- Pulls a locking pin back when a servo turns.
- Datum: servo shaft; x runs along the pin's travel.
- Servo end: a 4.5 mm bush on a 12 mm crank. It moves from (7.7, 9.2) through (0, 12) to (−7.7, 9.2).
- Pin end: a 4.5 mm bush at (175.4, 0) that moves 15.4 mm towards the servo.
- Both bushes are 2 mm long under screw heads, and the rod must turn freely on them.
- The pull starts at once. If the pin is blocked open, the servo must still be able to return to shut without pushing on it, and the pin must then be free to spring home.
- Highest pull: 365 N, with the servo stalled on one rod near the open end of its turn.
- Inside a tube, out of the rain but not sealed.
- Two per aircraft, so 60 a year.

A rod that only pulls can be a flat strip. It is laser-cut from 1.5 mm 5052-H32, which leaves 0.5 mm of float on the 2 mm bushes. The strip is 6 mm wide and 167.9 mm between bush centres in the shut position.

The servo end has a round eye, drilled and reamed to 4.6 mm. The pin end has a slot 4.8 mm wide that lets the bush run 16.7 mm, 1.3 mm more than the stroke. When shut, the bush lies at the slot's outer end, so the pull begins at once. If the pin is stuck open, the slot runs past it and the servo does not stall.

The slot is turned about 3.4° from the rod's line, so that it lies along the pin's travel.

Metal round both ends is 8.4 mm wide. Beside the slot, 365 N acts on 3.6 x 1.5 mm, or 68 MPa.

The model, in FreeCAD:

```python
"""Release rod. It only pulls: a pin that is blocked open runs back in the slot.

The origin is the centre of the servo-end eye, not the servo shaft; x runs along the rod to the pin-end bush in the shut position.
"""

import math
import FreeCAD as App
import Part
from FreeCAD import Vector

LINK_X = 250
SPRING_FITTED = 40
CLIP_X = -17
CLIP_T = 0.6
LUG_T = 5
LUG_X = CLIP_X - CLIP_T - SPRING_FITTED - LUG_T
PIN_EYE = 12
HORN_R = 12
HORN_TURN = 80
PIVOT_D = 4.5
PIVOT_PLAY = 0.1
PIVOT_SLOT = 4.8
ROD_T = 1.5
ROD_W = 6
ROD_EYE = 8.4
NECK_R = 4
CRANK = Vector(HORN_R * math.sin(math.radians(HORN_TURN / 2)), HORN_R * math.cos(math.radians(HORN_TURN / 2)), 0)
PIN_TRAVEL = 2 * CRANK.x
ROD_END = Vector(LINK_X + LUG_X - PIN_EYE, 0, 0)
ROD_L = (ROD_END - CRANK).Length
ROD_ANGLE = -math.degrees(math.asin(CRANK.y / ROD_L))
SLOT_LEAN = 0.3  # the rod sways as the horn turns; its slot lies in line with the pin within that sway


def line(a, b):
    return Part.LineSegment(a, b).toShape()


def arc(a, mid, b):
    return Part.Arc(a, mid, b).toShape()


def short_arc(centre, a, b):
    """Arc of less than half a turn from a to b."""
    middle = (a - centre) + (b - centre)
    middle.normalize()
    return arc(a, centre + middle * (a - centre).Length, b)


def neck(eye, side, way):
    """Fillet between a rod edge and an eye: its centre, its end on the rod and its end on the eye."""
    reach = ROD_EYE / 2 + NECK_R
    y = ROD_W / 2 + NECK_R
    centre = Vector(eye.x + way * math.sqrt(reach**2 - (y - side * eye.y)**2), side * y, 0)
    on_rod = Vector(centre.x, side * ROD_W / 2, 0)
    on_eye = eye + (centre - eye) * (ROD_EYE / 2 / reach)
    return centre, on_rod, on_eye


idle = PIN_TRAVEL + 1
slot_angle = math.radians(SLOT_LEAN - ROD_ANGLE)
along = Vector(math.cos(slot_angle), math.sin(slot_angle), 0)
across = Vector(-math.sin(slot_angle), math.cos(slot_angle), 0)
eye = Vector(0, 0, 0)
far = Vector(ROD_L, 0, 0) + along * ((PIVOT_D - PIVOT_SLOT) / 2)
near = far - along * idle

# outline, counterclockwise from the top of the servo-end eye
r = ROD_EYE / 2
eye_top, eye_top_rod, eye_top_end = neck(eye, 1, 1)
eye_low, eye_low_rod, eye_low_end = neck(eye, -1, 1)
slot_top, slot_top_rod, slot_top_end = neck(near, 1, -1)
slot_low, slot_low_rod, slot_low_end = neck(near, -1, -1)
outline = Part.Wire([
    arc(eye_top_end, Vector(-r, 0, 0), eye_low_end),
    short_arc(eye_low, eye_low_end, eye_low_rod),
    line(eye_low_rod, slot_low_rod),
    short_arc(slot_low, slot_low_rod, slot_low_end),
    short_arc(near, slot_low_end, near - across * r),
    line(near - across * r, far - across * r),
    arc(far - across * r, far + along * r, far + across * r),
    line(far + across * r, near + across * r),
    short_arc(near, near + across * r, slot_top_end),
    short_arc(slot_top, slot_top_end, slot_top_rod),
    line(slot_top_rod, eye_top_rod),
    short_arc(eye_top, eye_top_rod, eye_top_end),
])
rod = Part.Face(outline).extrude(Vector(0, 0, ROD_T))

pivot = Part.makeCylinder((PIVOT_D + PIVOT_PLAY) / 2, ROD_T + 2, Vector(0, 0, -1))

r = PIVOT_SLOT / 2
slot = Part.Wire([
    line(near - across * r, far - across * r),
    arc(far - across * r, far + along * r, far + across * r),
    line(far + across * r, near + across * r),
    arc(near + across * r, near - along * r, near - across * r),
])
slot.translate(Vector(0, 0, -1))
slot = Part.Face(slot).extrude(Vector(0, 0, ROD_T + 2))

result = rod.cut(pivot).cut(slot)
Part.show(result)
```
